This plate is one of two that carry a tilting camera platform on a quadcopter's deck. Datum: y rearward from the craft's centre, h up from the deck, mm.

The platform, 9 thick, hinges on a 4 mm shoulder screw at y 17.7, h 36.5, and slopes up forward. A 79 mm strut hangs from a pivot 104.3 ahead of the hinge. An M3 screw clamps the strut's foot to this plate. The plate must guide the foot for 10 to 50 degrees of tilt, stop it at both ends, and let it slide when slack. The foot's axis stays at h 4.5 or higher and no further forward than y -65.

Between strut and cover there is 5.2 mm for the plate. Deck screws, M3, come up at y -71, -7 and 21. The cover needs M3 threads at (-88, 44.5), (-74, 15) and (-53, 15).

Load: 73 N along the strut, 57 N of it along the guide. Outdoors; 600 a year.

Deck screws must thread into the plate's edge, so it is aluminium: 7075, milled 4.8 mm thick, which fits the 5.2 mm space and leaves 0.9 mm beside an M3 thread. It is anodised for outdoor use and sliding.

The guide is a 3.4 mm slot for the M3 clamp screw; its ends stop the tilt. It runs level at h 4.5, up a 30 degree ramp, then upright at y -65. With a square corner the strut would stand only 8 degrees off square to the slot, and friction would jam it. The ramp keeps 37 degrees or more, enough up to a friction of about 0.75.

The top edge follows the platform's underside at 10 degrees, 0.5 mm clear. At its rear a 9 mm wide ear carries the hinge bore, with 2.5 mm of metal each side.

A window between hinge and guide saves about 14 g.

The model, in build123d:

```python
"""Side plate."""

from functools import cache
from math import acos, cos, degrees, radians, sin, sqrt, tan
from build123d import *

CUTTER_R = 1.7
TILT_RANGE = (10, 50)
HINGE_Y, HINGE_H, EAR_R = 17.7, 36.5, 4.5
EAR_ROOT_R = CUTTER_R  # ahead of the ear, where the rear corner of the platform's underside passes at the lowest tilt
CHEEK_T = 4.8
CHEEK_FRONT = ((-75, 0), (-86, 39), (-91.2, 41.3))
CHEEK_REAR, CHEEK_SCREWS, CHEEK_BORE = 25, (-71, -7, 21), 9
CHEEK_WINDOW = ((12, 12), (12, 27), (-44, 36), (-44, 12))  # saves weight
TRACK_H, TRACK_Y, TRACK_W = 4.5, -65, 3.4
RAMP_Y, RAMP_ANGLE, RAMP_R, BEND_R = -47.5, 30, 50, 10
PIVOT_U = 104.3
PIVOT_D = 4
STRUT_L = 79
DECK_T = 9
SHELL_PINS = ((-88, 44.5, 7.5, 34), (-74, 15, 5.6, 33.5), (-53, 15, 5.6, 33.5))  # y, height; the last two are the cover's own sizes, not used here


def outline(corners):
    """A face from corners (x, y) or (x, y, radius)."""
    area = sum(a[0] * b[1] - a[1] * b[0] for a, b in zip(corners, [*corners[1:], corners[0]]))
    with BuildSketch(mode=Mode.PRIVATE) as face:
        Polygon(*[c[:2] for c in (corners if area > 0 else corners[::-1])], align=None)
        for x, y, *radius in corners:
            if radius and radius[0]:
                fillet(face.vertices().sort_by_distance((x, y, 0))[0], radius[0])
    return face.sketch


def pivot_at(tilt):
    return HINGE_Y - PIVOT_U * cos(radians(tilt)), HINGE_H + PIVOT_U * sin(radians(tilt))


def foot_at(tilt):
    """A foot's place on the track's level leg (to 17 degrees), on the sweep into the ramp (to 30) or on the upright leg (from 37)."""
    y, h = pivot_at(tilt)
    if tilt < 17:
        return y + sqrt(STRUT_L ** 2 - (h - TRACK_H) ** 2), TRACK_H
    if tilt > 37:
        return TRACK_Y, h - sqrt(STRUT_L ** 2 - (y - TRACK_Y) ** 2)
    to_centre = Vector(RAMP_Y + RAMP_R * tan(radians(RAMP_ANGLE / 2)) - y, TRACK_H + RAMP_R - h)
    swing = acos((STRUT_L ** 2 + to_centre.length ** 2 - RAMP_R ** 2) / (2 * STRUT_L * to_centre.length))
    return tuple(Vector(y, h) + to_centre.normalized().rotate(Axis.Z, -degrees(swing)) * STRUT_L)[:2]


def ramp(aside):
    """The ramp's two corners on a line that runs so far under and ahead of the track's middle."""
    low, front, knee = TRACK_H - aside, TRACK_Y - aside, RAMP_Y - aside * tan(radians(RAMP_ANGLE / 2))
    return [(knee, low, RAMP_R + aside), (front, low + (knee - front) * tan(radians(RAMP_ANGLE)), BEND_R + aside)]


def track(width):
    """The L that the clamp screws run in; its ends are the stops of the tilt."""
    r, rear, top = width / 2, *map(foot_at, TILT_RANGE)
    with BuildSketch(mode=Mode.PRIVATE) as way:
        add(outline([(rear[0], TRACK_H - r), *ramp(r), (TRACK_Y - r, top[1]), (TRACK_Y + r, top[1]), *ramp(-r)[::-1], (rear[0], TRACK_H + r)]))
        with Locations(rear, top):
            Circle(r)
    return way.sketch


@cache
def make_side_plate():
    """Drawn in side view: x is the craft's y, and y the height over the deck."""
    low = radians(TILT_RANGE[0])
    under = lambda y: HINGE_H + (HINGE_Y - y) * tan(low) - (DECK_T / 2 + 0.5) / cos(low)
    nose, ear = CHEEK_FRONT[-1][0], HINGE_Y - EAR_R
    with BuildPart() as plate:
        with BuildSketch():
            add(outline([(*CHEEK_FRONT[0], 0), (CHEEK_REAR, 0), (CHEEK_REAR, 22, 6), (HINGE_Y + EAR_R, 28, 6),
                         (HINGE_Y + EAR_R, HINGE_H + EAR_R, EAR_R - 0.1), (ear, HINGE_H + EAR_R, EAR_R - 0.1), (ear, under(ear), EAR_ROOT_R),
                         (nose, under(nose), 2), (*CHEEK_FRONT[2], 2), (*CHEEK_FRONT[1], 3)]))
            add(track(TRACK_W), mode=Mode.SUBTRACT)
            add(outline([(*p, 4) for p in CHEEK_WINDOW]), mode=Mode.SUBTRACT)
            for y, h, d in ((HINGE_Y, HINGE_H, PIVOT_D), *((*pin[:2], 3) for pin in SHELL_PINS)):
                with Locations((y, h)):
                    Circle(d / 2, mode=Mode.SUBTRACT)
        extrude(amount=CHEEK_T)
        with Locations(Plane.XZ), Locations(*[(y, CHEEK_T / 2) for y in CHEEK_SCREWS]):
            Hole(3 / 2, CHEEK_BORE)
    return plate.part


result = make_side_plate()
```
